A helicopter's body shell hangs on three aluminium tubes, 20 mm outside with a 1 mm wall, that run crosswise through both side frames. Design the piece that fixes a tube to a frame. There is one at each crossing, so six a machine and 72 a year.

Take the tube's axis as datum. The frame is 2.28 mm sheet with a 20.4 mm hole for the tube, and a 4.5 mm hole 18 mm to either side of the axis. Your piece lies flat on the frame's outside.

The shell weighs 4.1 kg. At 3 g sideways each tube is pushed along its axis with 40 N; assume one piece takes it all. The tube passes through both frames, so there is no bending to hold. It must come out again for repairs, unmarked.

Holding a thin tube along its axis without marking it calls for a grip all round, so this is a slit ring. It is milled from 6061-T6, 8 mm thick, with a 20 mm bore and a 3 mm wall.

Two lobes carry M4 threads 18 mm from the axis. Screws come through the sheet from inside, and no nuts are needed.

Two ears stand beside the 2.5 mm slit. An M3 screw, 17.5 mm from the axis, passes through one in a 3.4 mm hole and threads into the other. At 1 kN in the screw the two halves press on the tube with at least 2 kN together. With friction of 0.15 that holds 300 N, against the 40 asked.

The slit is cut last, so that the bore is finished while the ring is still stiff.

The model, in CadQuery:

```python
"""Post clamp. A slit ring about z, with its pinch screw at -y and a tapped lobe on each side."""

import math
import cadquery as cq

CLEAR = {3: 3.4, 4: 4.5, 5: 5.5, 6: 6.6, 8: 9}  # clearance holes for metric screws, by thread size
SIDES = (-1, 1)

POST_D = 20
POST_CLAMP_T = 8
POST_CLAMP_SCREW = 18
POST_PINCH = (6, 17.5)
COLLAR_WALL = 3
SLIT = 2.5

(half, pinch), ring_r = POST_PINCH, POST_D / 2 + COLLAR_WALL

ears = (
    cq.Workplane("XY")
    .box(2 * half, pinch + 4, POST_CLAMP_T)
    .translate((0, -(pinch + 4) / 2, 0))
    .edges("|Z and <Y")
    .fillet(1)
)
lobes = cq.Workplane("XY").slot2D(2 * POST_CLAMP_SCREW + 9, 9).extrude(POST_CLAMP_T / 2, both=True)

clamp = (
    cq.Workplane("XY")
    .circle(ring_r)
    .extrude(POST_CLAMP_T / 2, both=True)
    .union(ears)
    .union(lobes)
    .edges("|Z")
    .filter(lambda e: abs(math.hypot(e.Center().x, e.Center().y) - ring_r) < 0.01)
    .fillet(1.7)
)
clamp = (
    clamp.faces(">Z")
    .workplane(origin=(0, 0, 0))
    .pushPoints([(0, 0)])
    .hole(POST_D)
    .pushPoints([(side * POST_CLAMP_SCREW, 0) for side in SIDES])
    .hole(4)
    .pushPoints([(0, -pinch)])
    .rect(SLIT, 2 * pinch)
    .cutThruAll()
)

screw = cq.Workplane("YZ", origin=(0, -pinch, 0))
clamp = clamp.cut(screw.circle(CLEAR[3] / 2).extrude(half))
clamp = clamp.cut(screw.circle(3 / 2).extrude(-half))

result = clamp
```
